Please design the vane that tells a dispenser's controller when its main carriage nears either end of travel. It rides on the carriage and enters a slotted optical switch at each end.

The datum is midway between two M3 threads in the carriage's top edge. They lie 7 mm either side of it along the travel, and the edge is 10 thick.

The switches stand to the rear. Their slots open towards the carriage, with the mouth 28.5 and the floor 35.5 from the datum. Each slot reaches from 1.5 below the edge's top to 3.5 above it. The vane should enter by at least 5. At each hard stop the datum is in line with that switch's light beam. The switch must trip about 4 mm before the stop and stay tripped up to it.

The carriage moves at 200 mm/s in dry air. One per machine, 120 a year.

A flat vane can lie straight on the carriage's edge, because that edge is level with the switches' slots. At 1.5 mm thick it has 1.5 of air below and 2 above, so no bend is needed. Stainless 304 sheet is opaque and stiff at this length, and a laser cuts the outline in one pass.

The tongue is 8 wide. Its leading edge therefore meets the light beam 4 mm before the hard stop, at either end, and the tongue still covers the beam at the stop. It reaches 34.5 from the screws: 6 into the slot and 1 short of its floor.

The foot is 24 x 10, as deep as the carriage's edge, with two 3.4 holes. It tapers into the tongue, which keeps the overhang stiff. Tumbling takes the burr off.

The model, in CadQuery:

```python
"""X flag."""

import cadquery as cq

SKIN = 1.5
CLEAR = {2: 2.4, 2.5: 2.9, 3: 3.4, 4: 4.5, 5: 5.5, 6: 6.6}

X_FLAG_SCREWS = (-7, 7)

result = (
    cq.Workplane("XY")
    .polyline([(-12, -5), (12, -5), (12, 5), (4, 12), (4, 34.5), (-4, 34.5), (-4, 12), (-12, 5)])
    .close()
    .extrude(SKIN)
    .edges("|Z and (not >Y)")
    .fillet(2)
    .edges("|Z and >Y")
    .fillet(1)
    .faces(">Z")
    .workplane(origin=(0, 0, SKIN))
    .pushPoints([(x, 0) for x in X_FLAG_SCREWS])
    .hole(CLEAR[3])
)
```
